- Hood over a navigation lidar at the top of a tow tractor's mast.
- Datum: underside of the mast's head plate (z 0), x forward from the mast's axis.
- The head plate is 4.8 mm thick and reaches from x −129.6 to 71.6, and 92.6 mm to each side.
- The lidar stands on it at x 11. It is 60 mm in diameter, its top is at z 89, and its beam is level at z 67.
- It must see at least 110° ahead and 55° astern through clear panes fixed inside the cover. Reflections from the panes must not return to it.
- Separate side walls close the ends.
- Two ledges, 18 mm wide and 4.8 mm thick, are welded inside the cover at its front and rear foot. They stand on the head plate and take M4 screws from below, which hold the cover.
- Dry halls, dust, knocks in transport.
- 120 a year.

Here the view angles drive the shape. A window 170 mm wide sits in the front wall, about 47 mm ahead of the lidar's axis, and gives 2 × atan(85 / 47) = 122°. The same window in the rear wall, 135 mm behind, gives 64°. Both are 34 mm high. The front one is centred on the beam, and the rear one's middle lies 2 mm above it.

An upright pane would send part of the beam straight back. The front wall therefore leans by 19° and the rear one by 10°, which throws the reflection down.

Front, top and rear are one strip of 1.9 mm aluminium, laser-cut with its windows and bent four times. Light sheet matters at the top of a mast. Short upright lips at the bottom, 20 mm in front and 24 mm behind, pass down round the head plate. The cover is 206 mm long, 190 mm wide and 113 mm high, which leaves about 22 mm above the lidar.

The part in FreeCAD (millimetres):

```python
"""Head cover."""

import math

import FreeCAD as App
import Part
from FreeCAD import Vector


def sin(angle):
    return math.sin(math.radians(angle))


def tan(angle):
    return math.tan(math.radians(angle))


THIN = 1.9
BEND_R = {THIN: 2}
HEAD_Y = 95
HEAD_SIDE = [(74, 0), (74, 20), (42, 113), (-116, 113), (-132, 24), (-132, 0)]
WINDOW = (170, 34)
X = Vector(1, 0, 0)
Y = Vector(0, 1, 0)
Z = Vector(0, 0, 1)


def side(y):
    """Drawn in x and z; depths go toward -y."""
    return App.Placement(Vector(0, y, 0), App.Rotation(X, 90))


def outline(corners):
    """A face through corners (u, v, radius), rounded where the radius is not 0."""
    spots = [Vector(u, v, 0) for u, v, _ in corners]
    bends = []
    for k, ((_, _, radius), here) in enumerate(zip(corners, spots)):
        back = (spots[k - 1] - here).normalize()
        on = (spots[(k + 1) % len(spots)] - here).normalize()
        if radius:
            half = math.degrees(back.getAngle(on)) / 2
            crown = here + (back + on).normalize() * (radius / sin(half) - radius)
            reach = radius / tan(half)
            bends.append((here + back * reach, crown, here + on * reach))
        else:
            bends.append((here, None, here))
    edges = []
    for (_, _, last), (first, crown, then) in zip(bends[-1:] + bends, bends):
        if (first - last).Length > 1e-6:
            edges.append(Part.LineSegment(last, first).toShape())
        if crown is not None:
            edges.append(Part.Arc(first, crown, then).toShape())
    return Part.Face(Part.Wire(edges))


def folded(line, thickness):
    """The section of a bent sheet that lies to the left of the line."""
    spots = [Vector(u, v, 0) for u, v in line]
    lefts = [Z.cross(b - a).normalize() for a, b in zip(spots, spots[1:])]
    near, far = [], []
    for here, before, after in zip(spots, lefts[:1] + lefts, lefts + lefts[-1:]):
        there = here + (before + after) * (thickness / (1 + before.dot(after)))
        inside, turn = BEND_R[thickness], round(before.cross(after).z, 6)
        near.append((here.x, here.y, inside + thickness * (turn > 0) if turn else 0))
        far.append((there.x, there.y, inside + thickness * (turn < 0) if turn else 0))
    return outline(near + far[::-1])


def prism(placement, face, depth):
    return face.extrude(Z * depth).transformed(placement.toMatrix())


def rectangle(u0, u1, v0, v1, radius=0):
    return outline([(u0, v0, radius), (u1, v0, radius), (u1, v1, radius), (u0, v1, radius)])


def head_windows():
    """Cutters through the brow and the rear wall, about their middles."""
    u, v = WINDOW[0] / 2, WINDOW[1] / 2
    cutters = []
    for k in (1, 3):
        a, b = [Vector(x, 0, z) for x, z in HEAD_SIDE[k:k + 2]]
        normal = Y.cross(b - a).normalize()
        turn = App.Rotation(Y, normal.cross(Y), normal, "ZXY")
        start = (a + b) * 0.5 - normal * (2 * THIN)
        cutters.append(prism(App.Placement(start, turn), rectangle(-u, u, -v, v, 5), 4 * THIN))
    return cutters


part = prism(side(HEAD_Y), folded(HEAD_SIDE, THIN), 2 * HEAD_Y)
for window in head_windows():
    part = part.cut(window)

result = part
Part.show(result)
```
